Our laser source comes out of its housing as a unit, on a plate that you are to design. x runs left from the beam axis, looking along the beam; y runs rearward from the housing's middle.

- **Housing:** three pads with M6 threads, 20.1 mm below the axis, at (45.5, 154.5), (−45.5, 71.5) and (45.5, −11.5).
- **Source:** ring magnet, 51 mm across, y 41 to 143; the 30 mm glass tube in it starts at y 11.5.
- **Magnet clamps:** feet 14.1 mm below the axis, M4 screws at x ±30.5, y 47 and 137. Each presses with about 550 N.
- **Beam expander:** foot 13.6 mm below the axis on a 0.5 mm shim, M4 screws at x ±21.5, y −48.
- **Room:** x below 36 from y 30 to 100; x above −33 ahead of y −23.

The beam must be aimed by some milliradians. Source: 0.78 kg, 15 g in transport. 0 to 40 °C. 1,000 yearly.

Three pads define a plane without twisting the plate, whatever the housing does. The heights fix its thickness: 20.1 − 14.1 = 6 mm. I cut the blank from 6061 plate by laser and mill the seat that matters, the vee.

**Vee.** Two 45° flanks, 5 mm deep, touch the magnet 18 mm either side of the axis and so centre it on the beam. The opening goes right through, because the magnet hangs 5.4 mm below the plate. At the bottom it runs from y 2 to 158: ahead of the magnet the glass tube still dips 0.9 mm below the top face. Its corners are rounded 5 mm for the cutter.

**Screws.** The M6 holes are 6.6 mm, so the plate can swing 0.6/166 = 3.6 mrad for aiming. M4 threads go through the full 6 mm; each clamp screw must hold at least 550/2 = 275 N.

**Outline.** The plate is 70 mm wide, with ears only at the pads. Its nose narrows to 52 mm and passes the limit at x −33 by 7 mm.

The model, in CadQuery:

```python
"""Bench.

x and y are the brief's; z runs up from the plate's underside, 20.1 below the beam axis.
BENCH_Z and BEAM are heights above the soles of the housing's feet."""

from math import sqrt
import cadquery as cq

CLEAR_M6 = 6.6
BENCH_HOLES, BENCH_Z = [(45.5, 154.5), (-45.5, 71.5), (45.5, -11.5)], 35
BEAM = 55.1
MAGNET_D = 51
MAGNET_LENGTH = 102
MAGNET_Y = 92
BENCH_T, BENCH_HALF, BENCH_NOSE, BENCH_ENDS, BENCH_TAPER, EAR_R = 6, 35, 26, (-58, 174), (-14, -5), 9
BENCH_TOP = BENCH_Z + BENCH_T
VEE_DEPTH, VEE_ENDS, VEE_R = 5, (2, 158), 5
VEE_HALF = MAGNET_D / sqrt(2) - (BEAM - BENCH_TOP) - VEE_DEPTH  # its 90 degree flanks put the magnet on the beam
CLAMP_T = 20
CLAMP_X = 30.5
CLAMP_GAP = 0.5
LIP = 3.5
CLAMP_END = MAGNET_LENGTH / 2 + CLAMP_GAP + LIP
CLAMP_YS = [MAGNET_Y + s * (CLAMP_END - CLAMP_T / 2) for s in (1, -1)]
SUPPORT_Y = -48
SUPPORT_X = 21.5


def corners(x0, x1, y0, y1, grow=0):
    return [(x0 - grow, y0 - grow), (x1 + grow, y0 - grow), (x1 + grow, y1 + grow), (x0 - grow, y1 + grow)]


BENCH_TAPS = [(s * x, y) for x, y in ((CLAMP_X, CLAMP_YS[0]), (CLAMP_X, CLAMP_YS[1]), (SUPPORT_X, SUPPORT_Y)) for s in (-1, 1)]

side = [(BENCH_NOSE, BENCH_ENDS[0]), (BENCH_NOSE, BENCH_TAPER[0]), (BENCH_HALF, BENCH_TAPER[1]), (BENCH_HALF, BENCH_ENDS[1])]
bench = cq.Workplane("XY").polyline(side + [(-x, y) for x, y in side[::-1]]).close().extrude(BENCH_T)
for x, y in BENCH_HOLES:
    ear = cq.Workplane("XY").polyline(corners(min(x, 0), max(x, 0), y, y, EAR_R)).close().extrude(BENCH_T)
    bench = bench.union(ear)
bench = bench.edges("|Z").fillet(2)

vee = (
    cq.Workplane("XY")
    .polyline(corners(-VEE_HALF, VEE_HALF, *VEE_ENDS))
    .close()
    .extrude(BENCH_T)
    .edges("|Z")
    .fillet(VEE_R)
)
vee_rim = cq.selectors.BoxSelector(
    (-VEE_HALF - 1, VEE_ENDS[0] - 1, BENCH_T - 1), (VEE_HALF + 1, VEE_ENDS[1] + 1, BENCH_T + 1)
)
bench = bench.cut(vee).faces(">Z").edges(vee_rim).chamfer(VEE_DEPTH)

bench = (
    bench.faces(">Z")
    .workplane(origin=(0, 0, 0))
    .pushPoints(BENCH_HOLES)
    .hole(CLEAR_M6)
    .faces(">Z")
    .workplane(origin=(0, 0, 0))
    .pushPoints(BENCH_TAPS)
    .hole(4)
)

result = bench
```
